A tilting camera head straddles two upright brackets at a quadcopter's nose; this is the right one. Datum: the tilt axis, x forward, z up, mm.
- It stands between two plates, each 2.5 thick, whose facing sides are at z = -31 and -11. Both end at x = -9 and have a slot 3.1 long and 4.25 wide at x = -13.8 to -10.8, with relieved corners.
- An M3 screw pulls the plates together at x = -15, just outboard of it.
- It carries a 5 × 10 × 4 ball bearing on the axis. The head pushes this bearing inboard, toward the craft's centre line.
- A bumper's 2.7 mm peg enters from inboard at (-1.4, -9).
- The head leaves 11 free round the axis.
- Take 60 N radially, from head and belt.
- Outdoors; 300 a year.

Bearing alignment and a firm stand between the plates decide this part. It's 4 mm 7075-T6, milled and bored in one set-up, so that seat and tabs keep their places to each other. It's then anodised against the weather, and the seat's size holds after anodising.

The seat is 9.99 mm for a light press fit and opens outboard, with a 0.3 mm lead-in. Such a fit may come out slightly loose and can't be trusted along the axis. A lip 0.5 mm thick with an 8.8 mm bore therefore stops the bearing on the inboard side, where the head pushes it. Behind the lead-in 3.2 mm of seat is left, which at 60 N sees 60 / (10 × 3.2) = 1.9 MPa.

A tab at top and bottom enters the plates' slots. The shoulders behind the tabs stand beside the screw and take its clamping. Small reliefs at the tabs' roots let the shoulders seat.

The lobe round the bearing leaves about 2.3 mm of wall at its thinnest. A 3 mm hole takes the bumper's peg. Two slots and an 8 mm hole open the web below.

CAD program (OpenSCAD, mm):

```openscad
// Right nose bracket, drawn flat: X forward, Y up, Z outboard. The tilt axis is at X 112, Y 39, and the outboard face at Z 0.

$fn = 96;
eps = 0.01;

SHEET_T = 2.5;
BRACKET_T = 4;
FOOT_H = 5.5;
BAY_H = 20;
BAY_Z = FOOT_H + SHEET_T;
MID_Z = BAY_Z + BAY_H;
ARM_Z = MID_Z + SHEET_T;
CUTTER_RELIEF = 1.05;
PIVOT_X = 112;
PIVOT_Z = 39;
PIVOT_BEARING = [5, 10, 4];
// bored for a press fit down to a lip
BEARING_SEAT = PIVOT_BEARING[1] - 0.01;
SEAT_LIP = 0.5;
LIP_BORE = 8.8;
LEAD_IN = 0.3;
BRACKET_BACK = 95;
BRACKET_TAB = [98.2, 101.2];
BUMPER_PEG = [110.6, 30];
PEG_D = 3;
CABLE_EYE = [101.5, 22.5];
EYE_D = 8;

function unit(v) = v / norm(v);
function xy(c) = [c[0], c[1]];

// The arc that rounds convex corner p, between a and b, counterclockwise.
function corner_arc(a, p, b, r, steps = 16) =
    let (
        u = unit(a - p),
        v = unit(b - p),
        half = acos(u * v) / 2,
        centre = p + unit(u + v) * r / sin(half),
        from = p + u * r / tan(half) - centre,
        start = atan2(from[1], from[0]),
        sweep = 180 - 2 * half
    )
    [for (i = [0:steps])
        let (t = start + sweep * i / steps)
        centre + r * [cos(t), sin(t)]];

// A face through corners [x, y] or [x, y, radius].
module outline(corners) {
    n = len(corners);
    polygon([
        for (i = [0:n - 1])
            let (c = corners[i])
            each len(c) > 2
                ? corner_arc(xy(corners[(i + n - 1) % n]), xy(c), xy(corners[(i + 1) % n]), c[2])
                : [c]
    ]);
}

module slot(length, width) {
    hull()
        for (side = [-1, 1])
            translate([side * (length - width) / 2, 0])
                circle(d = width);
}

BRACKET_LOBE = 7.5;
BRACKET_EDGE = [[102.8, BAY_Z], [117.2, 19.6, 10], [PIVOT_X + BRACKET_LOBE - 1, 30, 20]];
TAB_LOW = FOOT_H + 0.2;
TAB_TOP = ARM_Z - 0.2;

// Where the cutter's reliefs lie, so that an upright's shoulders seat.
function tab_roots(tab) =
    [for (x = [tab[0] - 0.7, tab[1] + 0.7], z = [BAY_Z - 0.7, MID_Z + 0.7]) [x, z]];

module through_hole(at, d) {
    translate([at[0], at[1], -eps])
        cylinder(h = BRACKET_T + 2 * eps, d = d);
}

// The left one, drawn in the craft's X and Z.
module nose_bracket() {
    back = BRACKET_TAB[0];
    front = BRACKET_TAB[1];
    top = PIVOT_Z + BRACKET_LOBE;
    left = PIVOT_X - BRACKET_LOBE;

    difference() {
        linear_extrude(height = BRACKET_T)
            difference() {
                outline([
                    [BRACKET_BACK, BAY_Z], [back, BAY_Z],
                    [back, TAB_LOW, 0.5], [front, TAB_LOW, 0.5], [front, BAY_Z],
                    each BRACKET_EDGE,
                    [PIVOT_X + BRACKET_LOBE + 0.6, top, 7], [left, top, 7],
                    [left, MID_Z], [front, MID_Z],
                    [front, TAB_TOP, 0.5], [back, TAB_TOP, 0.5],
                    [back, MID_Z], [BRACKET_BACK, MID_Z]
                ]);
                for (p = [each tab_roots(BRACKET_TAB), [left - 0.7, MID_Z + 0.7]])
                    translate(p) circle(r = CUTTER_RELIEF);
                translate([103.3, 15.2]) rotate(38) slot(7, 3);
                translate([111.4, 23]) rotate(58) slot(7, 3);
            }

        through_hole([PIVOT_X, PIVOT_Z], LIP_BORE);
        translate([PIVOT_X, PIVOT_Z, -eps]) {
            cylinder(h = BRACKET_T - SEAT_LIP + eps, d = BEARING_SEAT);
            cylinder(h = LEAD_IN + eps, r1 = BEARING_SEAT / 2 + LEAD_IN + eps, r2 = BEARING_SEAT / 2);
        }
        through_hole(BUMPER_PEG, PEG_D);
        through_hole(CABLE_EYE, EYE_D);
    }
}

// Its bearing seat opens to the right.
module right_nose_bracket() {
    mirror([0, 0, 1]) nose_bracket();
}

right_nose_bracket();
```
